A directional microphone capsule has to be held at its back without blocking it. Zero is the front face of the head's boss; forwards is positive.

Behind zero the boss offers a 10.2 mm bore, 5.3 mm deep, for bonding. In front, a metal case with an 11 x 0.5 mm internal thread (0 to 3 mm) pulls the capsule back against your part. The capsule's metal can is 9.7 mm across and its rear face lies at 3.7 mm. Its rear sound ports reach out to 3.7 mm radius, with solder pads in the middle. Sound arrives through slots in the case, from 2.7 to 3.3 mm, and must get to those ports but not into the hollow head.

The 2.2 mm cable enters from behind and ends in a crimped stop, 4.5 × 3 mm, which must keep any pull on the cable off the solder joints. Can and case must be connected electrically. Quantity: 20,000 a year.

It has to conduct, take a fine thread and seal, so I turn it from brass bar, in one chucking, and then make two cuts across its front.

The rear is a 10 mm plug, 5 mm long, bonded in the boss. The 11 x 0.5 thread runs from 0.2 to 2.4 mm and so ends before the case's slots begin.

From there a thin rim, 9.3 mm outside and 8 mm inside, rises to the capsule at 3.7 mm. Two crossing cuts, 5 mm wide, leave four posts of it. They touch the can only outside 4 mm radius, clear of the ports, and the sound passes between them. They also ground the case on the can.

A 4.6 mm pocket takes the cable's stop, on a floor at -3 mm with a 2.4 mm hole for the cable. The remaining 2 mm of brass carries the pull. Potting the stop in its pocket closes the way to the head.

CAD program (CadQuery, mm):

```python
"""Capsule base."""

import cadquery as cq

GLUE = 0.1  # play across a turned seat that is bonded; a moulded one has it on each side
STOP_D = 4.5
CASE_D = 13
CASE_H = 9
CASE_THREAD = 11
CASE_LIP = 0.6
CAPSULE_H = 4.5
SCREEN_T = 0.2
BASE_D, BASE_GRIP, BASE_SHOULDER, BASE_THREAD_L = 10, 5, 0.2, 2.4
BASE_POCKET, BASE_FLOOR, BASE_HOLE = STOP_D + GLUE, -3, 2.4  # the cable stop is potted here, which seals the rear chamber from the head
RIM_D, RIM_BORE, RIM_GAP = 9.3, 8, 5  # four posts bear on the capsule's rim and leave its rear ports open
CAPSULE_Z = CASE_H - CASE_LIP - SCREEN_T - CAPSULE_H
BASE_SPIGOT = ((BASE_D - 0.6, -BASE_GRIP), (BASE_D, 0.3 - BASE_GRIP), (BASE_D, BASE_SHOULDER))
BASE_OUTLINE = ((CASE_THREAD, BASE_SHOULDER), (CASE_THREAD, BASE_THREAD_L - 0.35), (CASE_THREAD - 0.7, BASE_THREAD_L), (RIM_D, BASE_THREAD_L), (RIM_D, CAPSULE_Z))


def turned(*profile):
    """A solid about z through (diameter, z) points."""
    return (
        cq.Workplane("XZ")
        .polyline([(d / 2, z) for d, z in profile])
        .close()
        .revolve(360, (0, 0, 0), (0, 1, 0))
    )


base = turned((0, -BASE_GRIP), *BASE_SPIGOT, *BASE_OUTLINE, (0, CAPSULE_Z))
for d, floor in ((RIM_BORE, BASE_THREAD_L), (BASE_POCKET, BASE_FLOOR), (BASE_HOLE, -BASE_GRIP)):
    base = base.cut(cq.Workplane("XY", origin=(0, 0, floor)).circle(d / 2).extrude(CASE_H))
for length, width in ((CASE_D, RIM_GAP), (RIM_GAP, CASE_D)):
    base = base.cut(cq.Workplane("XY", origin=(0, 0, BASE_THREAD_L)).rect(length, width).extrude(CASE_H))

result = base
```
